The platform of an orbital shaker rides on a crank pin, and this housing holds the pin's two bearings. It circles at 12.7 mm radius without turning, at up to 400 rpm, in air up to 60 °C.

Heights are from the lower bearing's underside. The bearings are 6205s (25 x 52 x 15, inner ring 33.6 across). The platform's mounting plate lies at 75.9, with four countersunk M6 holes on an 80 mm circle and a 42 mm pocket over the pin. Below 0, a 56 mm shaft collar starts 3 mm down.

Between 39 and 55.5 the housing moves inside a fixed spill collar of 98.4 mm bore, centred on the orbit. That collar must also lift off over the housing once the plate is removed.

The loaded platform pulls with 580 N at height 118, always in line with the crank, so the pull sweeps round the housing. Bearings should last three years non-stop. 400 needed yearly.

The pull acts above both bearings, so spacing them widely cuts their load. I use the full height, with one flush at each end and 61 mm between centres. The upper one then carries 580 × (118 − 7.5) / 61 = 1,050 N.

Because the pull sweeps round the outer rings, they must be tight or they would creep. The seats are bored to 51.98 mm. In aluminium, 40 K of warming would open a seat by about 0.023 mm more than the bearing grows, and the press would be gone. So the housing is C45 steel, turned from bar.

Between the seats the bore narrows to 46 mm, a shoulder that touches only the outer rings. The body is 64 mm across, with 6 mm walls, and sweeps a radius of 44.7 mm inside the collar's 49.2.

The top flange is 94 mm across, so the collar passes over it. At 9 mm thick it gives its four M6 threads one and a half diameters.

The model, in CadQuery:

```python
"""Upper housing. The lower bearing's underside, height 0 in the brief, lies at z = 376 here."""

import cadquery as cq

DECK_T = 7.94
FLOOR_Z = 400
BEARING = (25, 52, 15, 33.6)  # 6205: bore, outside, width, inner ring
BEARING_SEAT = BEARING[1] - 0.02
BRACKET_RISE = 22
ANCHOR_PAD = (30, 36, DECK_T)
ANCHOR_Z = FLOOR_Z + ANCHOR_PAD[2]
LEAF_Z = ANCHOR_Z + BRACKET_RISE
UPPER_D, UPPER_FLANGE, UPPER_Z, UPPER_PCD = 64, (94, 9), (376, LEAF_Z + BRACKET_RISE), 80


def housing_bore(part):
    """Two bearing seats, with a shoulder between them that touches the outer rings only."""
    _, outside, width, _ = BEARING
    return (
        part.faces(">Z").workplane().hole(outside - 6)
        .faces(">Z").workplane().hole(BEARING_SEAT, width)
        .faces("<Z").workplane().hole(BEARING_SEAT, width)
    )


body = UPPER_D
flange = UPPER_FLANGE
z = UPPER_Z
pcd = UPPER_PCD
hole = 6

part = (
    cq.Workplane("XY", origin=(0, 0, z[0]))
    .circle(body / 2)
    .extrude(z[1] - flange[1] - z[0])
    .faces(">Z")
    .workplane()
    .circle(flange[0] / 2)
    .extrude(flange[1])
)
part = housing_bore(part)
part = part.faces(">Z").workplane().polarArray(pcd / 2, 45, 360, 4).hole(hole, flange[1])

result = part
```
